This plate closes the middle of a changeover switch's front and bears the handle. Depths run forward from a steel carrier, positions from the handle axis, at O.

- Carrier: 4.6 mm holes 39.5 mm left and 74.5 mm right, 31 mm up and down, for 4.2 x 16 mm tapping screws from behind.
- Link, sliding sideways in front of the carrier: it sweeps from 52.6 mm left to 97.8 mm right, 16.2 mm down to 23.8 mm up, and reaches 9.8 mm forward with its rollers.
- Front opening: 131.6 x 78.6 mm, centred 17.5 mm right; face at 23.4 mm, with a position film 0.5 mm thick.
- Index wheel: 20 mm journal; disc of 38 mm radius up to 12.6 mm; four lobes, 18.2 mm out and 17.6 mm forward. Its lug, 6 mm wide, points left, reaches 25.3 mm out and 20.1 mm forward, and must stop after 90 degrees each way.
- Index roller, 8 x 8 mm, moving radially on the right; its spring ends 46 mm out.
- Padlock bolt, 12 x 2.6 mm, at 24.4 to 33.9 mm. It slides up from 6.5 mm above the axis, at O only, and must hold when 9.5 to 15 mm out.
- Hub: hollow to 25.8 mm radius and 33.9 mm depth; its core turns within 11.4 mm.

Stops and lock take 15 N m. Insulating, IP40; 10,000 a year.

The plate is cover, bearing, end stop and lock keeper at once. Moulded in flame-retardant polycarbonate, it does all this in one piece and insulates the front.

It measures 131 x 78 mm, which leaves gaps of 0.3 mm in the opening, and has 2.5 mm walls, 2 mm under the film. Four posts reach back to the carrier, with ribs between them. The bearing bore is 20.3 mm.

Behind the face, an arc 4 mm thick ends 3 mm right of the axis, so the 6 mm lug lands at 90 degrees. There 15 N m makes 640 N, or 22 N/mm². A channel 8.3 mm wide guides the index roller.

In front, a collar of 12 mm inner radius bars the bolt everywhere except at a 12.4 mm gate at the top. With the bolt only 9.5 mm out, its middle is 17.3 mm from the axis: 870 N on 2.6 x 9 mm, or 37 N/mm². A rib backs the gate's cheeks there. A 0.5 mm recess takes the film.

CAD program (CadQuery, mm):

```python
"""Centre plate.

x and y run right and up from the plate's middle; the handle axis is at x = -17.5.
z runs forward; the carrier's front is at z = 107.6.
"""

import math
import cadquery as cq

DRAFT = 0.5
WALL = 2.5
PLAY = 0.2
PITCH = 35
BAYS = [(k - 1.5) * PITCH for k in range(4)]
POLES = BAYS[1:]
FACE = 126
NOSE = 131
DECK = 57.5
SNUG = 0.15
SHEET = 2
FLANGE_T = 2.5
OUTPUT_T = 5
ROD_Z = DECK + 0.1
RING_T = 5
RING_Z = ROD_Z + SHEET + PLAY
TOGGLE_X = POLES[0]
FLANGE_Z = RING_Z + RING_T + PLAY
PILLAR_H = 24
TOP_FLANGE_Z = FLANGE_Z + FLANGE_T + PILLAR_H
OUTPUT_Z = TOP_FLANGE_Z + FLANGE_T + 0.3
AXIS_X = TOGGLE_X
LINK_T = 4
CAM_T = 4
CARRIER_T = 3
CARRIER_Z = OUTPUT_Z + OUTPUT_T + 1.1 + LINK_T + PLAY
CARRIER_TOP = CARRIER_Z + CARRIER_T
LINK_ZS = [CARRIER_Z - PLAY - LINK_T, CARRIER_TOP + PLAY]
CAM_FRONT = LINK_ZS[1] + LINK_T + PLAY + CAM_T
STAR_TOP = CAM_FRONT + 4.2
JOURNAL = 20
LOBE_R, LOBE_AT, LOBE_TOP, INDEX_D, INDEX_END = 8.5, 9.7, STAR_TOP + 5, 8, 46
LUG_W = 6
LUG_H = 7.5
STOP_R = 25.3
STOP_T = 4
CENTRE_POSTS = [(x, y) for x in (-57, 57) for y in (-31, 31)]
NOSE_H = 78.4
CENTRE_W = 131
CENTRE_Z = FACE - 3
DIAL_X, DIAL_Y, DIAL_T = (-64.2, 28.3), (-32.4, 38.2), 0.5
COLLAR_R = 12
HUB_TOP = 146
BOLT_W = 12
GATE_TOP = HUB_TOP - 5
GATE_RIB, GATE_CORES = (-16, 16, 14.5, 19.5), [(s * 11.5, 18.7) for s in (-1, 1)]  # backs the gate where a thin shackle lets the bolt fall back


def base(x, y, z0, z1):
    """A workplane at z0 that faces z1."""
    return cq.Workplane(cq.Plane((x, y, z0), (1, 0, 0), (0, 0, z1 - z0)))


def spread(z0, true_at, draft=DRAFT):
    """How far a wall stands out at z0 if it has its drawn place at true_at."""
    return 0 if true_at is None else abs(true_at - z0) * math.tan(math.radians(draft))


def patch(x0, x1, y0, y1, z0, z1, true_at=None, draft=DRAFT):
    """A block, by its sides, that narrows from z0 to z1; it has its drawn sizes at z0, or at true_at."""
    grow = 2 * spread(z0, true_at, draft)
    return (
        base((x0 + x1) / 2, (y0 + y1) / 2, z0, z1)
        .rect(x1 - x0 + grow, y1 - y0 + grow)
        .extrude(abs(z1 - z0), taper=draft)
    )


def circles(places, d, z0, z1, true_at=None):
    """Round posts that narrow from z0 to z1; they have their drawn size at z0, or at true_at."""
    way = 1 if z1 > z0 else -1
    return (
        base(0, 0, z0, z1)
        .pushPoints([(x, way * y) for x, y in places])
        .circle(d / 2 + spread(z0, true_at))
        .extrude(abs(z1 - z0), taper=DRAFT)
    )


def rib_frame(depth):
    """A frame of ribs through the posts, from the inside of the plate to the depth."""
    x, y = CENTRE_POSTS[-1]
    return patch(-x - 1, x + 1, -y - 1, y + 1, inside, depth).cut(
        patch(-x + 1, x - 1, -y + 1, y - 1, depth, inside, inside)
    )


inside, channel = NOSE - WALL, INDEX_D / 2 + SNUG
centre = [(0, 0)]

half_w, half_h = CENTRE_W / 2, NOSE_H / 2
plate = (
    patch(-half_w, half_w, -half_h + PLAY, half_h - PLAY, CENTRE_Z, NOSE)
    .cut(patch(-half_w + WALL, half_w - WALL, -half_h + WALL, half_h - WALL, CENTRE_Z, inside))
    .cut(patch(-64.5, 64.5, -36.3, DIAL_Y[1] + 0.3, NOSE, NOSE - 0.2, draft=0))
    .cut(patch(DIAL_X[0] - 0.1, 62.8, DIAL_Y[0] - 0.1, DIAL_Y[1] + 0.1, NOSE - 0.2, NOSE - DIAL_T, draft=0))
    .union(circles(CENTRE_POSTS, 8.6, inside, CARRIER_TOP, CARRIER_TOP))
)

# ribs from post to post, deepest at the posts
plate = plate.union(rib_frame(STAR_TOP + 0.6))
deep_ribs = rib_frame(CARRIER_TOP)
for x, y in CENTRE_POSTS:
    plate = plate.union(deep_ribs.intersect(patch(x - 6, x + 6, y - 6, y + 6, inside, CARRIER_TOP)))

# end stops for the lug of the index wheel (the star), and the index roller's channel
walls = (inside, STAR_TOP + 0.3, STAR_TOP + LUG_H)
cores = (STAR_TOP + 0.3, inside, STAR_TOP + LUG_H)
stops = (
    circles(centre, 2 * STOP_R, *walls)
    .cut(circles(centre, 2 * (STOP_R - STOP_T), *cores))
    .cut(patch(-30, LUG_W / 2, -30, 30, *cores))
    .union(patch(LOBE_AT + LOBE_R - 0.1, INDEX_END + 2, -channel - 2, channel + 2, *walls))
    .cut(patch(0, INDEX_END, -channel, channel, *cores))
)
plate = plate.union(stops.translate((AXIS_X, 0, 0)))

# bearing
plate = plate.union(circles([(AXIS_X, 0)], JOURNAL + 5, inside, LOBE_TOP + 0.3, LOBE_TOP))

# collar with a buttressed gate for the padlock bolt at O
walls = (NOSE - DIAL_T, GATE_TOP)
cores = (GATE_TOP, NOSE - DIAL_T, NOSE - DIAL_T)
collar = (
    circles(centre, 2 * STOP_R, *walls)
    .cut(circles(centre, 2 * (STOP_R - STOP_T), *cores))
    .cut(patch(-30, 30, -30, 0, *cores))
    .union(circles(centre, 2 * (COLLAR_R + 3), *walls))
    .union(patch(*GATE_RIB, *walls))
    .union(patch(-9.5, 9.5, 15, 22, *walls))  # closes the gap between rib and ring
    .cut(circles(GATE_CORES, 3.2, *cores))
    .union(patch(-BOLT_W / 2 - 3, BOLT_W / 2 + 3, 0, 18, *walls))
    .cut(circles(centre, 2 * COLLAR_R, *cores))
    .cut(patch(-BOLT_W / 2 - PLAY, BOLT_W / 2 + PLAY, 0, 30, *cores))
)
plate = plate.union(collar.translate((AXIS_X, 0, 0)))

plate = plate.cut(circles([(AXIS_X, 0)], JOURNAL + 0.3, LOBE_TOP, NOSE, NOSE))
plate = plate.cut(circles(CENTRE_POSTS, 3.6, CARRIER_TOP, inside))

result = plate
```
